This shaft drives a small press at 28 rpm. Lengths run along its axis from the middle of the connecting link, positive to the rear.

A steel eccentric, 25 mm bore with an 8 mm keyway, sits from -14 to 11 mm. A cap and an M8 screw on the shaft's front end hold it. The housing's faces are at 38 and 98 mm, each with a 3 mm thrust washer of 30.2 mm bore. Two needle bearings with 30 mm inner rings sit at 38.2 to 55.2 and 80.8 to 97.8 mm. An aluminium pulley with the same bore and keyway has a hub 35.3 mm long and runs behind the rear washer. End play should be about 0.2 mm.

The link loads the shaft with 7.7 kN, 10.3 kN at worst, always at the same crank angle. Peak torque is 100 N m. Twenty a year.

The link overhangs the front bearing by 46.7 mm, so bending rules. At 10.3 kN that is 481 N m, or 181 MPa in the 30 mm journal. The load always meets the same side of the shaft, so this stress pulses and does not reverse. Quenched and tempered 42CrMo4 has ample room for it.

The shaft is turned in four steps. A 36 mm collar from 11 to 35 mm takes the eccentric in front and the thrust washer behind. The journal ends at 101.2 mm, where the pulley stops, which leaves 0.2 mm of end play. The front end is 0.5 mm short of the eccentric, so the cap clamps the eccentric and not the shaft.

The journal is ground 0.02 mm over size to grip the bearings. Both keyseats face the same way. The pulley's is 32 mm long and the eccentric's 20 mm, because an aluminium hub bears less pressure than steel.

CAD program (FreeCAD, mm):

```python
"""Crankshaft."""

import math
import FreeCAD as App
import Part
from FreeCAD import Vector

UP = Vector(0, 0, 1)
PITCH_OF = {3: 0.5, 4: 0.7, 5: 0.8, 6: 1, 8: 1.25, 10: 1.5}
NEEDLE_GRIP = 0.02
JOURNAL_D = 30
SEAT_D = 25
COLLAR_D = 36
SHAFT_Y, KEY, KEY_Y = (-13.5, 11, 35, 101.2, 137), (8, 7, 20), -1  # end, collar, collar, shoulder, end; DIN 6885 A
PULLEY_KEY, PULLEY_KEY_Y = (*KEY[:2], 32), 119  # DIN 6885 A, nearly as long as the aluminium hub


def spun(profile):
    """Revolves corners (radius, z) about the z axis."""
    points = [Vector(r, 0, z) for r, z in profile]
    face = Part.Face(Part.makePolygon(points + points[:1]))
    return face.revolve(Vector(0, 0, 0), UP, 360)


def stepped(*lands, edge):
    """The profile of a turned piece from its lands (diameter, from, to), with chamfered ends."""
    corners = [(d / 2, z) for d, *ends in lands for z in ends]
    (r0, z0), (r1, z1) = corners[0], corners[-1]
    return [(0, z0), (r0 - edge, z0), (r0, z0 + edge), *corners[1:-1], (r1, z1 - edge), (r1 - edge, z1), (0, z1)]


def tapped(size, point, depth):
    """Blind threads are drilled three pitches deeper."""
    pitch = PITCH_OF[size]
    r = round(size - pitch + 0.01, 1) / 2
    drilled = depth + 3 * pitch
    tip = drilled + r * math.tan(math.radians(20))
    profile = [(0, 0), (size / 2, 0), (size / 2, depth), (r, depth), (r, drilled), (0, tip)]
    return spun(profile).translated(point)


def keyway(key, z):
    """A round-ended slot along the shaft, cut outwards from the keyseat."""
    width, height, length = key
    r = width / 2
    low, high = z - length / 2, z + length / 2
    a, b = Vector(KEYSEAT, -r, low + r), Vector(KEYSEAT, r, low + r)
    c, d = Vector(KEYSEAT, r, high - r), Vector(KEYSEAT, -r, high - r)
    wire = Part.Wire([
        Part.Arc(a, Vector(KEYSEAT, 0, low), b).toShape(),
        Part.LineSegment(b, c).toShape(),
        Part.Arc(c, Vector(KEYSEAT, 0, high), d).toShape(),
        Part.LineSegment(d, a).toShape(),
    ])
    return Part.Face(wire).extrude(Vector(height, 0, 0))


CRANKSHAFT = stepped(*zip((SEAT_D - 0.02, COLLAR_D, JOURNAL_D + NEEDLE_GRIP, SEAT_D - 0.02), SHAFT_Y, SHAFT_Y[1:]), edge=1)
KEYSEAT = SEAT_D / 2 - 4

part = spun(CRANKSHAFT)
part = part.cut(tapped(8, Vector(0, 0, SHAFT_Y[0]), 19))
for key, y in ((KEY, KEY_Y), (PULLEY_KEY, PULLEY_KEY_Y)):
    part = part.cut(keyway(key, y))

result = part
Part.show(result)
```
